Barrier arm for a classroom traffic model, turned by a hobby servo between level and upright.
- Datum: the servo's axis. Sizes in mm.
- Servo horn: a 7 diameter hub passes through the arm. The horn's lever, 1.5 thick and reaching 17 from the axis, lies on the arm's back and has 1.2 holes at 7, 9, 11, 13 and 15 from the axis.
- The servo's boss, 5.8 in radius, ends 3 ahead of the lever; the arm turns in that gap.
- Lanes: the far car's outer edge is 120 from the axis. A sign's edge is at 155.
- The base is 23.5 below the axis.
- Drive: 0.05 N m running, 500 degrees/s. The arm's weight should take under a tenth of it.
- It carries no load and should look like a road barrier.
- 6,000 a year.

Weight on a long lever is what loads the servo, so the arm is a thin strip of 2.5 plywood, 0.5 clear of the boss, printed red and lasered to outline. At about 3 g, with its middle some 68 from the axis, it asks 0.03 N x 0.068 m = 0.002 N m, a twenty-fifth of the running torque.

It reaches 143, which is 23 past the far car and 12 short of the sign's edge, and is 12 wide.

A strip 12 wide would leave only 2.4 of wood beside the hub's 7.2 hole and none behind it. A round root of radius 8 gives 4.4 behind and beside it.

Two 1.8 holes, at 9 and 13, let small self-tapping screws through into the horn's lever. Their heads then clear the servo's boss.

An octagon 20.5 across, centred at 68, gives the arm its sign plate and still passes 13 above the base.

CAD program (FreeCAD, mm):

```python
"""Boom."""

import math

import FreeCAD as App
import Part
from FreeCAD import Vector

T = 2.5                       # basswood plywood
BOOM_L, BOOM_W, BOOM_ROOT_R = 143, 12, 8
OCTAGON_AT, OCTAGON_W = 68, 20.5
HORN_HUB = 7
HORN_SCREWS = (9, 13)


def holes(points, d):
    return [Part.makeCylinder(d / 2, T + 2, Vector(x, y, -1)) for x, y in points]


bar = Part.makeBox(BOOM_L, BOOM_W, T, Vector(0, -BOOM_W / 2, 0))
tip_edges = [e for e in bar.Edges
             if e.CenterOfMass.x > BOOM_L - 0.01 and e.BoundBox.ZLength > T - 0.01]
bar = bar.makeFillet(1, tip_edges)

root = Part.makeCylinder(BOOM_ROOT_R, T)

octagon_r = OCTAGON_W / 2 / math.cos(math.pi / 8)
corners = []
for i in range(8):
    a = math.radians(22.5 + 45 * i)
    corners.append(Vector(OCTAGON_AT + octagon_r * math.cos(a), octagon_r * math.sin(a), 0))
octagon = Part.Face(Part.makePolygon(corners + corners[:1])).extrude(Vector(0, 0, T))

piece = bar.multiFuse([root, octagon]).removeSplitter()
piece = piece.cut(holes([(0, 0)], HORN_HUB + 0.2)
                  + holes([(x, 0) for x in HORN_SCREWS], 1.8))

result = piece
Part.show(result)
```
